Fixed to an insulating bench that takes M2 screws, this part ends one high-voltage cable and receives one small plug; 40 a year are needed. The cable is 2 mm over its jacket, is either live at up to 2.7 kV or the earthed return, and may be tugged with 20 N along the bench. From the plug's shoulder, which seats on the front face, the nose is 3 mm square and 3 mm long with its two upper corners cut by 0.8 mm. The plug's grip is 4.4 mm square about the same axis. Half the plugs carry a 0.76 mm pin whose tip is 5.7 mm past the shoulder. The others carry a sleeve that starts 2.4 mm past it. The matching contact here, a sleeve on the live cable or a 3.3 mm pin on the earthed return, has a body 1.5 mm in diameter and 4 mm long, and should overlap by 2 mm.

The cable's pull and the contact's depth shape this block. The contact's face sits 3.7 mm behind the front, where either pair overlaps by 2.0 mm. A live sleeve is then out of a finger's reach, behind a 0.6 mm wall with a 1 mm hole. A pin's tip is only 0.4 mm behind the front, where a finger can touch it, so a pin must never end the live cable.

The mouth is 3.2 mm square and 3.1 mm deep, with the same cut corners, so the nose has 0.1 mm each side and goes in one way up. The block is 4.8 mm square, which puts the axis 2.4 mm up and keeps the plug's grip off the bench.

From behind, a 1.6 mm bore takes the contact, and a 2.6 mm bore, 4 mm deep, takes cable and glue. The tug shears the jacket's bond at 20/(π × 2 × 4) = 0.8 MPa, to be tested. Two ears, 1.5 mm thick, have 2.2 mm holes 9 mm apart.

It is printed in clear resin on its bench face, so UV light reaches the glue.

The part in OpenSCAD (millimetres):

```openscad
// Socket. A block with two ears, a keyed mouth, and a bore from behind for one contact and its cable. The origin is the middle of the mouth.

$fn = 96;
eps = 0.01;

BARREL_L = 4;
BARREL_BORE = 1.6;
PIN_BORE = 1;
STOP_T = 0.6;  // the wall that a contact is pushed up to
NOSE_W = 3;
NOSE_L = 3;
NOSE_KEY = 0.8;  // two corners are cut off, so that it goes in one way up
NOSE_PLAY = 0.1;  // each side
SOCKET_W = 4.8;
HOUSING_EDGE = 0.6;
LEAD_IN = 0.3;
POT_D = 2.6;
POT_L = 4;  // the cable's jacket is potted this deep, to take a tug of 20 N
EAR_W = 4;
EAR_T = 1.5;
BOLT_SPAN = 9;
BOLT_HOLE = 2.2;  // for the bench's M2 screws
SOCKET_STOP = NOSE_L + NOSE_PLAY + STOP_T;
POT_AT = SOCKET_STOP + BARREL_L;
SOCKET_L = POT_AT + POT_L;

// The keyed outline of a plug's nose.
module nose_section(play = 0) {
    w = NOSE_W / 2 + play;
    polygon([
        [-w, -w], [w, -w],
        [w, w - NOSE_KEY], [w - NOSE_KEY, w],
        [-w + NOSE_KEY, w], [-w, w - NOSE_KEY]
    ]);
}

module housing() {
    rotate([90, 0, 90])
        linear_extrude(SOCKET_L)
            hull() {
                translate([-SOCKET_W / 2, -SOCKET_W / 2])
                    square([SOCKET_W, SOCKET_W - HOUSING_EDGE]);
                for (side = [-1, 1])
                    translate([side * (SOCKET_W / 2 - HOUSING_EDGE), SOCKET_W / 2 - HOUSING_EDGE])
                        circle(HOUSING_EDGE);
            }
}

module ears() {
    translate([SOCKET_L / 2, 0, -SOCKET_W / 2])
        linear_extrude(EAR_T)
            difference() {
                hull()
                    for (side = [-1, 1])
                        translate([0, side * BOLT_SPAN / 2])
                            circle(d = EAR_W);
                for (side = [-1, 1])
                    translate([0, side * BOLT_SPAN / 2])
                        circle(d = BOLT_HOLE);
            }
}

module mouth() {
    rotate([90, 0, 90]) {
        translate([0, 0, -eps])
            linear_extrude(NOSE_L + NOSE_PLAY + eps)
                nose_section(NOSE_PLAY);
        // lead-in
        hull() {
            translate([0, 0, -eps])
                linear_extrude(eps)
                    offset(delta = LEAD_IN)
                        nose_section(NOSE_PLAY);
            translate([0, 0, LEAD_IN])
                linear_extrude(eps)
                    nose_section(NOSE_PLAY);
        }
    }
}

// Pin bore, barrel bore and cable pot, each with its lead-in.
module bore() {
    floor_at = NOSE_L + NOSE_PLAY;
    rotate([0, 90, 0])
        rotate_extrude()
            polygon([
                [0, floor_at - eps],
                [PIN_BORE / 2 + LEAD_IN, floor_at - eps],
                [PIN_BORE / 2 + LEAD_IN, floor_at],
                [PIN_BORE / 2, floor_at + LEAD_IN],
                [PIN_BORE / 2, SOCKET_STOP],
                [BARREL_BORE / 2, SOCKET_STOP],
                [BARREL_BORE / 2, POT_AT - LEAD_IN],
                [BARREL_BORE / 2 + LEAD_IN, POT_AT],
                [POT_D / 2, POT_AT],
                [POT_D / 2, SOCKET_L - LEAD_IN],
                [POT_D / 2 + LEAD_IN, SOCKET_L],
                [POT_D / 2 + LEAD_IN, SOCKET_L + eps],
                [0, SOCKET_L + eps]
            ]);
}

difference() {
    union() {
        housing();
        ears();
    }
    mouth();
    bore();
}
```
